One end of a foil-feed roller is fixed rigidly to its motor's shaft, and this part supports the other end without forcing it out of line. It lies on the outer face of the frame and holds a flanged plain bush, 8 mm in outside diameter with a barrel 5 mm long and a 12 mm flange on the outside, in which the roller's 5.95 mm journal turns; from the journal's axis, the frame has M3 threads 13 mm above and below, and a 9 mm hole that the journal passes through. The bearing load is about 7 N, the frame's holes may be off by a few tenths of a millimetre, washers of 7 mm diameter go under the screw heads, and 300 are required a year.

The motor's own bearings already fix the roller's axis. A bush bored straight into the frame would be one support too many, and any error between the two sides would bend the shaft or make it bind.

So the bush has a plate of its own that finds its place. The screw holes are 4.5 mm for M3 screws, which lets the plate move 0.75 mm any way. The fitter slides it over the journal, lets it centre itself and then tightens the screws. The 7 mm washers still cover the holes at the limit, and the journal has 1.5 mm of room in the frame's hole. 

The plate is 6 mm thick, so the 5 mm barrel doesn't touch the frame. At 18 × 40 mm it leaves 5 mm of metal beside the bush and 7 mm from each screw's centre to the end.

It is laser-cut from aluminium plate and drilled, and the 8 mm seat is reamed for the pressed-in bush.

The model, in CadQuery:

```python
"""Bush plate."""

import cadquery as cq

PLATE = 6
CLEAR = {3: 3.4, 4: 4.5, 5: 5.5}
BUSH_SEAT, BUSH_PLATE_HOLES = 8, (-13, 13)

result = (
    cq.Workplane("XY")
    .rect(18, 40)
    .extrude(PLATE)
    .edges("|Z")
    .fillet(4)
    .faces(">Z")
    .workplane(origin=(0, 0, PLATE))
    .hole(BUSH_SEAT)
    .pushPoints([(0, z) for z in BUSH_PLATE_HOLES])
    .hole(CLEAR[4])
)
```
